A block camera has to hang behind the face plate of a sealed inspection head, lens through the plate. Twelve a year.

Take the rear pad of the face plate as datum, on the lens axis. The plate has a 32 mm lens hole and four M2 threads at ±14.5 mm across and up. The camera's case is 39 mm wide and 38 mm high and starts 5 mm behind the pad; its lens is 31.8 mm in diameter. Its only fixings are M2 threads in both side faces, 31 mm behind the pad, 10 mm above and below the axis.

Lamp housings come within 21.4 mm of the axis on both sides at the pad; from 12 mm behind it they keep 25 mm away. The whole unit goes in through an opening 40.6 mm high. The camera weighs 95 g; allow 20 N for knocks.

The camera can be held only by its sides, and there is less than 2 mm between the width of its case and the lamps. That calls for a thin U: a web on the face plate and two legs along the camera. I take 1 mm stainless sheet, three times as stiff as aluminium of that thickness, laser cut and bent. It is 41 mm wide outside, which leaves about 0.9 mm to each lamp housing.

The web has a 32.4 mm hole for the lens and four 2.4 mm holes for its screws, which go in from behind before the camera does. The inner bend radius of 1 mm doesn't touch the case, since the camera starts 4 mm behind the web. The legs are 36 mm long, 5 mm past the camera's threads. The heads of M2 cap screws there are 2 mm high and reach 22.5 mm from the axis, 2.5 mm short of the lamp housings. At 38 mm high the bracket is level with the camera and passes the opening.

CAD program (FreeCAD, mm):

```python
"""Camera bracket. Z = 0 is the face plate's rear pad, Z points forward and Y up.
HEAD_FACE and the camera's back, front and screws are measured forward from the head's tilt axis, 35 mm behind the pad."""

import FreeCAD as App
import Part
from FreeCAD import Vector

HEAD_FACE = 42.5
LENS_D = 32
FACE_PAD_T = 7.5
FACE_SCREW = 14.5
CAMERA, CAMERA_SCREWS = (-20, 30, 39, 38), [(4, 10), (4, -10)]  # back, front, width, height
CLEARANCE = {2: 2.4, 2.5: 2.9, 3: 3.4, 4: 4.5}

FACE_SCREWS = [(a * FACE_SCREW, b * FACE_SCREW) for a in (1, -1) for b in (1, -1)]

BRACKET_T, BRACKET_LEG, BRACKET_H = 1, 36, 38


def rounded(half_width, top, radius):
    """A block from the ends of the legs up to top, with its two upper edges along Y rounded."""
    block = Part.makeBox(2 * half_width, BRACKET_H, BRACKET_LEG + top,
                         Vector(-half_width, -BRACKET_H / 2, -BRACKET_LEG))
    edges = [e for e in block.Edges
             if abs(e.CenterOfMass.z - top) < 1e-4 and abs(e.CenterOfMass.x) > half_width / 2]
    return block.makeFillet(radius, edges)


inner, outer, web = CAMERA[2] / 2, CAMERA[2] / 2 + BRACKET_T, HEAD_FACE - FACE_PAD_T
bracket = rounded(outer, 0, 2 * BRACKET_T).cut(rounded(inner, -BRACKET_T, BRACKET_T))

down, across = Vector(0, 0, -1), Vector(-1, 0, 0)
holes = [Part.makeCylinder((LENS_D + 0.4) / 2, BRACKET_T, Vector(0, 0, 0), down)]
holes += [Part.makeCylinder(CLEARANCE[2] / 2, BRACKET_T, Vector(x, y, 0), down) for x, y in FACE_SCREWS]
holes += [Part.makeCylinder(CLEARANCE[2] / 2, 2 * outer, Vector(outer, y, z - web), across) for z, y in CAMERA_SCREWS]

result = bracket.cut(holes).removeSplitter()
Part.show(result)
```
